- Visible front of a shallow dust drawer in a humidor box 466 mm wide.
- Datum: the table under the box, the middle of the front, and the box's outer face, with which this piece lies flush.
- Above it is the front wall's lower edge, at 19 mm. Behind its ends, the side walls stop it 11 mm back.
- The drawer's front rail, 10 mm thick, is fixed behind it. Its top is at 18.5 mm, and it has holes for 2.5 x 16 screws at x = ±140, height 13.9 mm.
- Two knobs at x = ±167, height 9.5 mm. Their 2.5 x 16 screws pass through 9 mm of knob. Pull: 20 N at most.
- Magnets in the wall above, at x = ±178, 5.5 mm behind the outer face, sunk 0.2 mm. Matching 5 x 3 discs lift the shut drawer.
- Room humidity 40 to 70%.
- One per box, 1,500 a year.

Wood grows across its grain, so the height needs care and the length doesn't. I lay the grain along a cedar board of 466 x 18 x 11 mm. It clears the table and the wall above by 0.5 mm each. At about 1% of movement it grows 0.2 mm, and still runs free.

The board is a plain sawn strip, square at its ends, and every other feature is a hole from one jig. The knob pilots are 1.75 mm across and 7.5 mm deep, for 7 mm of screw. From behind, two pilots 6.5 mm deep take 6 mm of screw from the rail. None comes through the 11 mm thickness.

In the top edge, the two magnet seats are 5.2 mm across and 3.2 mm deep. The 3 mm discs lie 0.2 mm below the surface, so wood meets wood when they lift the front against the wall.

The part in CadQuery (millimetres):

```python
"""Drawer front."""

import cadquery as cq

WIDTH = 466
WALL = 11
SILL = 19                                   # underside of the front wall
FIT = 0.3
PLY = 3
PLAY = 0.5
RAIL = 10
DRAWER_TOP = SILL - PLAY
GLASS = 2
FLOOR_PLAY = 1                              # under the floor, which sags with the glass on it
FLOOR_TOP = 2 * PLY + FLOOR_PLAY
GROOVE_TOP = FLOOR_TOP + GLASS + FIT
KNOB_X = 167
KNOB_Z = SILL / 2
KNOB_DISH = 2
KNOB_L = 11
CATCH_X, CATCH_D = 178, 5                   # neodymium discs: two pairs lift the shut front against the sill and close the gap there
CATCH_SEAT = 3.2
FIX_X, FIX_Z = 140, (GROOVE_TOP + DRAWER_TOP) / 2  # screws behind the drawer front
DRAWER_SCREW = (2.5, 16)
PILOT, CLEAR, SPARE = 0.7, 0.2, 0.5         # pilot per diameter; play in a clearance hole; depth under a tip


def pilot(screw, grip):
    """Diameter and depth of the pilot for a screw that passes through `grip` first."""
    return PILOT * screw[0], screw[1] - grip + SPARE


SIDES = (-1, 1)

knob_d, knob_depth = pilot(DRAWER_SCREW, KNOB_L - KNOB_DISH)
knob_holes = (
    cq.Workplane("XZ")
    .pushPoints([(s * KNOB_X, KNOB_Z) for s in SIDES])
    .circle(knob_d / 2)
    .extrude(-knob_depth)
)

fix_d, fix_depth = pilot(DRAWER_SCREW, RAIL)
fix_holes = (
    cq.Workplane("XZ", origin=(0, WALL, 0))
    .pushPoints([(s * FIX_X, FIX_Z) for s in SIDES])
    .circle(fix_d / 2)
    .extrude(fix_depth)
)

catch_seats = (
    cq.Workplane("XY", origin=(0, 0, DRAWER_TOP))
    .pushPoints([(s * CATCH_X, WALL / 2) for s in SIDES])
    .circle((CATCH_D + CLEAR) / 2)
    .extrude(-CATCH_SEAT)
)

front = (
    cq.Workplane("XY", origin=(0, 0, PLAY))
    .box(WIDTH, WALL, DRAWER_TOP - PLAY, centered=(True, False, False))
    .cut(knob_holes)
    .cut(fix_holes)
    .cut(catch_seats)
)

result = front
```
